A diving robot's shoulder has two motor joints, linked by a short tube. This piece joins the tube to the foot of the outer joint. Distances are from the foot's face.

- Foot: a centring recess 40 mm across and 8 mm deep, and four M5 threads on a 50 mm square
- Tube: bore 50 mm, outside 58 mm, its end 6 mm from the foot
- Six countersunk M4 holes in the tube, 28 mm from the foot, 60 degrees apart; the first is 30 degrees off a line square to a side of the bolt square
- A cover leaves room 64.6 mm wide and 6.3 mm high round the tube's end
- Peak load: 93 N m of twist about the tube, or 93 N m of bending
- Flooded with sea water
- 40 a year

The tube must stand square and central on the foot, so the 49.96 mm spigot and the 39.96 mm pilot are turned in one chucking. The flange is then milled to 64 mm square and 6 mm thick. Aluminium 6061-T6 suits the load and keeps the arm light.

The four M5 holes are countersunk, because the cover leaves only 0.3 mm above the flange. Six radial M4 threads hold the tube. At 93 N m each carries 93 / 0.025 / 6 = 620 N.

The spigot is 34 mm long, so the screws sit 12 mm from its tip. A 32 mm bore, down to a 5 mm floor, takes out about 80 g and still leaves 9 mm of wall for the threads.

CAD program (CadQuery, mm):

```python
"""Shoulder socket."""

import cadquery as cq

SLIP = 0.04
LEAD_IN = 0.4
CLEARANCE = {2.5: 2.9, 3: 3.4, 4: 4.5, 5: 5.5, 6: 6.6, 8: 9}
SUNK_HEAD = 2.24
FOOT_W = 64
FOOT_BOLTS = 50
FOOT_PILOT_D, FOOT_PILOT_H = 40, 2
SOCKET_T = 6
SOCKET_FLOOR = 3
SOCKET_CORNER = 3
LINK_BORE = 50
LINK_L = 64
LINK_SCREWS = 6
LINK_SCREW_Z = (19, 42)
LINK_SPIGOT_H = 34
LINK_SPIGOT_BORE = 32

d = LINK_BORE - SLIP
bore = LINK_SPIGOT_BORE
height = LINK_SPIGOT_H

# Foot plate with its countersunk screw holes
piece = (
    cq.Workplane("XY")
    .box(FOOT_W, FOOT_W, SOCKET_T, centered=(True, True, False))
    .edges("|Z")
    .fillet(SOCKET_CORNER)
    .faces(">Z")
    .workplane(origin=(0, 0, SOCKET_T))
    .rarray(FOOT_BOLTS, FOOT_BOLTS, 2, 2)
    .cskHole(CLEARANCE[5], SUNK_HEAD * 5, 90)
)

# Pilot under the foot
pilot = (
    cq.Workplane("XY")
    .circle((FOOT_PILOT_D - SLIP) / 2)
    .extrude(-FOOT_PILOT_H)
    .faces("<Z")
    .edges()
    .chamfer(LEAD_IN)
)

# Spigot, bored down to the socket floor
spigot = (
    cq.Workplane("XY")
    .circle(d / 2)
    .extrude(SOCKET_T + height)
    .faces(">Z")
    .edges()
    .chamfer(0.8)
)
piece = (
    piece.union(pilot)
    .union(spigot)
    .cut(
        cq.Workplane("XY", origin=(0, 0, SOCKET_FLOOR))
        .circle(bore / 2)
        .extrude(SOCKET_T + height - SOCKET_FLOOR)
    )
)

# Radial M4 link screws, through the spigot wall
screw = (
    cq.Workplane("YZ", origin=(0, 0, SOCKET_T + LINK_L - LINK_SCREW_Z[1]))
    .circle(4 / 2)
    .extrude(d / 2 + 0.5)
)
for k in range(LINK_SCREWS):
    piece = piece.cut(screw.rotate((0, 0, 0), (0, 0, 1), 30 + 360 * k / LINK_SCREWS))

result = piece
```
